Design the pin for a small hinge on a keepsake chest. Four interleaved knuckles run on it, two from each leaf. Their bore is 1.95 mm and their outside diameter 3.17 mm, and together they are 19.85 mm long. The axis, which is our datum, lies 1.585 mm out from the chest's wooden back.

The pin must never work its way out, and nothing on it may touch the wood. The lid swings freely through about 170°, for at least 2,000 openings, without binding. If a full chest is held up by one hinge, the pin carries 12 N across its axis.

It goes in from one end after the leaves are put together, and hand time is dear. The look is old brass. We need 100,000 a year.

A plain pin could creep out, so this one is held at both ends. It is made of C10C wire, soft enough for cold heading, and is brass plated and darkened.

The shank is 1.8 mm, which leaves 0.15 mm of play in the bore. Even one shear plane would see only 12 / 2.54 mm² = 5 MPa, so the bore and not the load sets the size.

One end has a cold-formed head, 2.8 mm wide and 0.6 mm high. The other end goes through the knuckles and is peened to 2.6 mm wide and 0.5 mm high. Both are wider than the bore. The larger has a radius of 1.4 mm, so it clears the wood by 0.18 mm.

The heads are 20 mm apart, which leaves 0.15 mm of end play so that peening doesn't clamp the knuckles. Both ends have a 0.3 mm chamfer.

The part in CadQuery (millimetres):

```python
"""Hinge pin. Its tail is peened over the knuckle at z = 0."""

import cadquery as cq

HINGE_L = 20
PIN_D = 1.8
PIN_CHAMFER = 0.3
PIN_HEAD_D, PIN_HEAD_H, PEEN_D, PEEN_H = 2.8, 0.6, 2.6, 0.5
peened = True

tail_d, tail = (PEEN_D, PEEN_H) if peened else (PIN_D, PEEN_H * (PEEN_D / PIN_D) ** 2)

result = (
    cq.Workplane("XY")
    .circle(PIN_D / 2)
    .extrude(HINGE_L)
    .faces(">Z")
    .workplane()
    .circle(PIN_HEAD_D / 2)
    .extrude(PIN_HEAD_H)
    .faces("<Z")
    .workplane()
    .circle(tail_d / 2)
    .extrude(tail)
    .faces("<Z or >Z")
    .edges()
    .chamfer(PIN_CHAMFER)
)
```
